A track drive's hub is kept on its shaft by a washer, 56 mm across with a 17.5 mm hole. The hole is too big for the screw, so a cap has to bridge it.

Taking the shaft's end as zero, the washer's outer face is at 5.5 mm. The shaft has an M8 thread 20 mm deep, and the screw is an M8 × 25 countersunk one whose head must not stand out. Allow 10 kN of clamping; side forces from the track are only 600 N. Four bolt heads nearby need a socket, which leaves you a circle of 65 mm. It faces outward into mud and stones. 80 a year.

The cap is a thick washer with a countersink, so I laser it from 6 mm S235 plate and countersink it in a jig. The 90° countersink, 18 mm wide over a 9 mm hole, goes 4.5 mm deep and takes the whole head.

The clamping force tries to push the middle through the washer's hole. At 17.5 mm diameter about 5.75 mm of steel is left under the cone, so 10 kN shears π × 17.5 × 5.75 = 316 mm², or 32 MPa.

At 34 mm across it stays well clear of the sockets. Eight flutes 2.5 mm deep run round the edge, and even at their roots 5.7 mm of cap still bears on the washer. The screw reaches 13.5 mm into the shaft. The cap is tumbled and coated.

CAD program (CadQuery, mm):

```python
"""Shaft cap. z = 0 is its face on the washer, 5.5 mm out from the shaft's end; z points outward, to the screw's head."""

import cadquery as cq

CLEAR = {2: 2.4, 3: 3.4, 4: 4.5, 5: 5.5, 6: 6.6, 8: 9, 10: 11, 12: 12.5}
SUNK_D = 18
CAP_D = 34
CAP_T = 6
CAP_FLUTES = 8
FLUTE_R = 6
FLUTE_DEPTH = 2.5

cap = (
    cq.Workplane("XY")
    .circle(CAP_D / 2)
    .extrude(CAP_T)
    .faces(">Z")
    .workplane(origin=(0, 0, CAP_T))
    .polarArray(CAP_D / 2 + FLUTE_R - FLUTE_DEPTH, 0, 360, CAP_FLUTES)
    .circle(FLUTE_R)
    .cutThruAll()
    .faces(">Z")
    .workplane(origin=(0, 0, CAP_T))
    .cskHole(CLEAR[8], SUNK_D, 90)
)

result = cap
```
